- Carries a rodless air cylinder that pushes wafer frames from a lifting chute into a cassette.
- Datum: the cylinder's centre line, y from its rear end, z from the supports' top.
- Cylinder: 60 wide, 665 long, standing on an end block at each end. Its M4 screws come from above at x ±11, y 10 and 655.
- Slider: 60 wide. It runs 560 mm between the end blocks, its underside 3 above their seat.
- Supports, both level at z 0: a lift arm from y 358 to 370, with an M4 thread at x −18, y 364; and a chute plate from y 435 to 555, with one at x 18, y 475.
- Load: the rear end block and the parked slider press down with 13 N at y 10. The thrust is up to 100 N.
- It rides on the lift, so weight counts. Clean room; 20 a year.

The cylinder is 665 mm long, but its supports lie between 358 and 555 mm. The base has to bridge them and hold up both ends.

**Stock.** Aluminium 6061-T6 flat bar, 60 x 8 mm, is as wide as the cylinder. It only has to be sawn to 665 mm, drilled, counterbored, tapped and anodised, and it weighs under 0.9 kg on the lift.

**Thickness.** The rear end overhangs the arm by 358 mm. At rest, load and own weight make 5.3 N m there. Beside the screw recess the bar is 52 mm wide: 5,300 / 555 = 10 MPa.

**Sunk heads.** The slider passes only 3 mm above the bar, and an M4 head is 4 mm high. Both fixing screws therefore lie in recesses 5.5 mm deep, on a 2.5 mm floor.

**Screw places.** The two fixing screws stand diagonally, one in each support, so that they also keep the bar from turning. Four M4 threads through the bar hold the cylinder's end blocks.

The part in build123d (millimetres):

```python
"""Pusher base. The solid's origin is its low rear corner, at x -30 in the brief's axes."""

import math
from functools import cache
from itertools import product as cross
from typing import NamedTuple
from build123d import *

Z = Vector(0, 0, 1)
HERE = Location()
THREAD_PITCH = {3: 0.5, 4: 0.7, 5: 0.8, 6: 1, 8: 1.25, 10: 1.5, 16: 2}
CLEARANCE = {3: 3.4, 4: 4.5, 5: 5.5, 6: 6.6, 8: 9}
COUNTERBORE = {3: 6.5, 4: 8, 5: 10, 6: 11, 8: 15}
CAP, BUTTON, GRUB, EARTHING = "ISO4762", "ISO7380", "ISO4026", "earthing screw with captive toothed lock washer"
RETAINING = "bearing retaining screw with locking patch, flat head 19.5,"
SCREW_LENGTHS = {  # the lengths that are kept in stock
    CAP: {3: (8,), 4: (8, 16, 60), 5: (8, 16, 20, 35, 70, 110), 6: (25,), 8: (20,)},
    BUTTON: {4: (8,)},
    RETAINING: {8: (10,)},
    GRUB: {5: (5,)},
    EARTHING: {5: (8,)},
}
SCREW_NAMES = {CAP: "Cap screw", BUTTON: "Button screw", GRUB: "Set screw", EARTHING: "Earth screw", RETAINING: "Retaining screw"}


class Span(NamedTuple):
    """The room that a piece takes in its section."""

    x0: float
    x1: float
    y0: float
    y1: float
    z0: float
    z1: float
    x = property(lambda s: (s.x0 + s.x1) / 2)
    y = property(lambda s: (s.y0 + s.y1) / 2)
    z = property(lambda s: (s.z0 + s.z1) / 2)
    low = property(lambda s: Vector(s.x0, s.y0, s.z0))
    size = property(lambda s: (s.x1 - s.x0, s.y1 - s.y0, s.z1 - s.z0))

    def xs(self, inset=0):
        return self.x0 + inset, self.x1 - inset

    def ys(self, inset=0):
        return self.y0 + inset, self.y1 - inset

    def zs(self, inset=0):
        return self.z0 + inset, self.z1 - inset

    def but(self, **faces):
        return self._replace(**faces)

    def inset(self, x=0, y=0, z=0):
        return Span(*self.xs(x), *self.ys(y), *self.zs(z))


class Screws(NamedTuple):
    """A set of like screws. The points lie on the joint face, way is where the shanks point, grip is what they clamp."""

    kind: str
    d: int
    length: int
    grip: float
    seats: tuple
    size = property(lambda s: f"M{s.d}x{s.length}")
    name = property(lambda s: f"{SCREW_NAMES[s.kind]} {s.size}")

    def on(self, *places):
        return self._replace(seats=tuple(place * seat for place in places for seat in self.seats))


def about(middle, size):
    return middle - size / 2, middle + size / 2


def grid(xs, ys, zs):
    return list(cross(*(v if isinstance(v, tuple) else (v,) for v in (xs, ys, zs))))


def diagonal(points):
    return [points[0], points[-1]]


def facing(at, z_way, x_way=None):
    return Location(Plane(origin=at, z_dir=z_way, x_dir=x_way))


def screws(d, way, points, grip, bite=None, kind=CAP):
    length = next(n for n in SCREW_LENGTHS[kind][d] if n >= grip + (bite or 1.25 * d))
    return Screws(kind, d, length, grip, tuple(facing(point, way) for point in points))


def corner(span):
    """Where the origin of a piece lies: the low corner of its span."""
    return Pos(span.low)


def datum(span):
    """The work plane on which section sizes give a piece that has this corner as its origin."""
    return Plane(origin=-span.low)


FLOOR_Z = 120
CARRIAGE_H = 28
UNLOADER_W = 1100
STAND = Span(152, 740, 222, 522, FLOOR_Z, 590)
STAND_PAD = Span(STAND.x0, STAND.x0 + 90, *STAND.ys(), STAND.z1, STAND.z1 + 8)
STAND_PLATE = Span(*STAND.xs(), STAND.y0, 500, STAND_PAD.z1, 610)
CASSETTE_XS = about(UNLOADER_W / 2, 450)
TRAVERSE = Span(0, 750, 279, 395, STAND_PLATE.z1, 674)
TRAVERSE_SLIDER = Span(530, 670, *TRAVERSE.ys(2), TRAVERSE.z1 + 0.05, 715)
LIFT_BASE = Span(493, 632, 118, 496, TRAVERSE_SLIDER.z1, 727)
COLUMN_FOOT = Span(495, 565, 263, 418, LIFT_BASE.z1, 779)
COLUMN_FRONT = COLUMN_FOOT.but(y1=COLUMN_FOOT.y0 + 12, z0=COLUMN_FOOT.z1, z1=1368)
CHUTE_X = CASSETTE_XS[1]
LIFT_ARM = Span(509, CHUTE_X + 30, 223, COLUMN_FRONT.y0 - CARRIAGE_H, 798, 969)
ARM_TOP = 847
PUSHER_BASE = Span(*about(CHUTE_X, 60), -135, 530, ARM_TOP, ARM_TOP + 8)
PUSHER_BASE_SCREWS = screws(4, -Z, diagonal(grid(about(CHUTE_X, 36), (LIFT_ARM.y, 340), ARM_TOP)), 2.5, 5)
PUSHER = PUSHER_BASE.but(z0=PUSHER_BASE.z1, z1=889)
PUSHER_SCREWS = screws(4, -Z, grid(about(CHUTE_X, 22), PUSHER.ys(10), PUSHER.z0), 10, 6)
CUT = Mode.SUBTRACT
FROM_BASE = (Align.CENTER, Align.CENTER, Align.MIN)


def block(span, each=(HERE,), mode=Mode.ADD):
    with Locations(*[place * corner(span) for place in each]):
        Box(*span.size, align=Align.MIN, mode=mode)


def holes_for(fixing, d, start, depth, each):
    """Holes on the axes of a set of screws; a piece that stands in several places gets those of each."""
    with Locations(*[place.inverse() * seat * Pos(0, 0, start) for place in each for seat in fixing.seats]):
        Cylinder(d / 2, depth, align=FROM_BASE, mode=CUT)


def clear(*fixings, each=(HERE,)):
    for fixing in fixings:
        holes_for(fixing, CLEARANCE[fixing.d], -fixing.grip, fixing.grip, each)


def counterbore(*fixings, each=(HERE,), depth=60):
    clear(*fixings, each=each)
    for fixing in fixings:
        holes_for(fixing, COUNTERBORE[fixing.d], -fixing.grip - depth, depth, each)


def tap_depth(fixing):
    return fixing.length - fixing.grip + math.ceil(6 * THREAD_PITCH[fixing.d]) / 2


def tap(*fixings, each=(HERE,), depth=None, sunk=0):
    for fixing in fixings:
        lead = sunk + 1 if fixing.kind == GRUB else 0
        holes_for(fixing, fixing.d, -lead, (depth or tap_depth(fixing)) + lead, each)


@cache
def make_pusher_base():
    with BuildPart(datum(PUSHER_BASE)) as part:
        block(PUSHER_BASE)
        counterbore(PUSHER_BASE_SCREWS)
        tap(PUSHER_SCREWS)
    return part.part


result = make_pusher_base()
```
